This is the piece between the camera boom and the robot's deck. The boom is a tapered box of 3 mm aluminium sheet, joined to our piece for good and then closed by a screwed panel, which has to stay on when the boom comes off.

Measure from the boom's front wall at its foot, on the centre line, with y to the rear. The front wall is 280 mm wide, and the side walls run back to y = 110. The deck has a 12 mm steel pad that starts at y = 29. Its 9 mm holes are at x = ±30 and ±80, y = 94, and can be reached from below. A 20 mm cable bush comes up through the pad at x = -120, y = 63.

A bouncing head puts up to 2.1 kN up or down through the foot, and 1.4 kN fore and aft. The boom has to come off for transport repairs. Outdoors, 30 a year.

A flat plate of weldable 6061 does the job, laser-cut, then drilled and tapped. The boom is closed above it, so nuts are out of the question. The plate itself carries four M8 threads, and the screws come from below.

It is 12 mm thick, which gives each thread one and a half diameters in aluminium. In the worst case all the lift comes up the front wall, 94 mm ahead of the screws. That bends the plate with 197 N m, or about 33 MPa across the row of holes. The plate then pries on its rear edge, 16 mm behind the screws: 2.1 × 110 / 16 = 14 kN, or 3.6 kN a screw, which M8 holds.

The plate stands 1 mm proud of the front and side walls, as a ledge for the weld. A 20 mm hole lets the cable bush through. It is coated together with the boom after welding.

The part in FreeCAD (millimetres):

```python
"""Boom foot, drawn where it stands on the robot: y to the rear, z up from the road. The brief's datum, the front wall's foot, lies at y = -968, z = 882, on the plate's top."""

import FreeCAD as App
import Part
from FreeCAD import Vector

DECK_Z = 858
FRONT_RAIL_Y = -905
BOOM_PAD_T = 12
SNOUT_Y = 968
BOOM_FOOT_X = 140
BOOM_HEEL_Y = -858
BOOM_FOOT_T = 12
BOOM_Z = DECK_Z + BOOM_PAD_T + BOOM_FOOT_T
SIDES = (1, -1)
Z = Vector(0, 0, 1)


def holes(points, axis, d, depth):
    """Cutters that start at the points and run along axis, 0.5 over at each end."""
    return [Part.makeCylinder(d / 2, depth + 1, p - axis * 0.5, axis) for p in points]


BOOM_SCREWS = [Vector(s * x, -874, DECK_Z) for s in SIDES for x in (30, 80)]
BOOM_CABLE = Vector(-120, FRONT_RAIL_Y, BOOM_Z)
CABLE_HOLE = 20

foot = Part.makeBox(
    2 * (BOOM_FOOT_X + 1),
    BOOM_HEEL_Y + SNOUT_Y + 1,
    BOOM_FOOT_T,
    Vector(-BOOM_FOOT_X - 1, -SNOUT_Y - 1, BOOM_Z - BOOM_FOOT_T),
)
foot = foot.makeFillet(3, [e for e in foot.Edges if e.BoundBox.ZLength > BOOM_FOOT_T / 2])
foot = foot.cut(holes(BOOM_SCREWS, Z, 8, BOOM_PAD_T + BOOM_FOOT_T))
foot = foot.cut(holes([BOOM_CABLE], -Z, CABLE_HOLE, BOOM_FOOT_T))

result = foot
Part.show(result)
```
